An ultra-high-vacuum furnace flange needs outlets for its electrical feedthroughs. Design the outlet; 180 are needed a year.

- Datum: the flange's air-side face. The flange is low-carbon stainless, with a hole of 18 mm.
- On the vacuum side the hole ends 23.3 mm below the datum in a lip 1 mm thick, ready for a weld.
- The outlet's sealing face stands 17 mm above the datum and takes a standard CF16 feedthrough: 34 mm across, six M4 screws on 27 mm, copper gasket 21.25 mm across.
- The screws reach 6.2 mm past the sealing face.
- Two live pins pass through; their ceramic collars span 13.4 mm.
- It is baked at 200 °C and must seal below 1e-9 mbar l/s, with a new gasket at each opening.

The knife edge has to bite a new copper gasket at each opening, even after many bakes, so the port is 316LN, which keeps its hardness. It is turned in one piece; a separate CF16 flange would add a weld to leak-test.

A 17.9 mm spigot fills the flange's hole and ends level with the weld lip. Its wall is 0.95 mm against the lip's 1 mm, so both edges melt evenly, and the weld lies on the vacuum side, so that the gap behind it stays in air. Above the spigot the stub grows to 19 mm. That step rests on the flange's back and sets the height of the sealing face.

The 16 mm bore leaves 1.3 mm round the ceramic collars. The CF16 head is 7.5 mm thick and tapped right through, so the screws find 6.2 mm of thread and there are no blind holes. Two grooves across the face let helium reach the gasket for leak testing.

CAD program (CadQuery, mm):

```python
"""Port."""

from math import radians, tan
import cadquery as cq

FLANGE_T = 24.5
MINI_D, MINI_T, MINI_RECESS_D, MINI_KNIFE_D = 34, 7.5, 21.4, 18.3
MINI_BOLTS, MINI_CIRCLE, MINI_SCREW = 6, 27, 4
KNIFE_DEPTH, KNIFE_ANGLE, KNIFE_BACK, FLOOR = 0.65, 20, 0.2, 1.2
KNIFE_LAND = 0.55  # at the wall, as wide as the tool and clear of the gasket
MINI_LEAK_W, MINI_LEAK_DEPTH, MINI_LEAK_ANGLE = 1.5, 0.6, 30
RIM_GROOVE_W = 1
RIM_GROOVE_DEPTH = 0.3
SLIP = 0.1  # play on the diameter of what slips together
PORT_L = 17
STUB_D = 19
PORT_BORE = 16
PORT_HOLE = 18


def turned(points):
    """Revolves an outline of (diameter, z) points."""
    return (
        cq.Workplane("XZ")
        .polyline([(d / 2, z) for d, z in points])
        .close()
        .revolve(360, (0, 0), (0, 1))
    )


def groove(root_d, d, z, width):
    return [(d, z - width / 2), (root_d, z - width / 2), (root_d, z + width / 2), (d, z + width / 2)]


def knife_edge(recess_d, knife_d, face=0):
    """A CF recess, from the face down its wall and over the knife to the floor."""
    foot_d = recess_d - 2 * KNIFE_LAND
    foot = face - KNIFE_DEPTH - (foot_d - knife_d) / 2 * tan(radians(KNIFE_ANGLE))
    return [(recess_d, face), (recess_d, foot), (foot_d, foot), (knife_d, face - KNIFE_DEPTH),
            (knife_d - 2 * KNIFE_BACK, face - FLOOR)]


port = turned([
    (PORT_BORE, FLOOR - FLANGE_T),
    (PORT_HOLE - SLIP, FLOOR - FLANGE_T),
    (PORT_HOLE - SLIP, 0),
    (STUB_D, 0),
    (STUB_D, PORT_L - MINI_T),
    (MINI_D, PORT_L - MINI_T),
    *groove(MINI_D - RIM_GROOVE_DEPTH, MINI_D, PORT_L - MINI_T / 2, RIM_GROOVE_W / 2),
    (MINI_D, PORT_L),
    *knife_edge(MINI_RECESS_D, MINI_KNIFE_D, PORT_L),
    (PORT_BORE, PORT_L - FLOOR),
])

# bolt holes and leak-check grooves, from the sealing face
result = (
    port.copyWorkplane(cq.Workplane("XY", origin=(0, 0, PORT_L)))
    .polarArray(MINI_CIRCLE / 2, 0, 360, MINI_BOLTS)
    .hole(MINI_SCREW)
    .polarArray((MINI_RECESS_D + MINI_D) / 4, MINI_LEAK_ANGLE, 360, 2)
    .rect((MINI_D - MINI_RECESS_D) / 2 + 1, MINI_LEAK_W)
    .cutBlind(-MINI_LEAK_DEPTH)
)
```
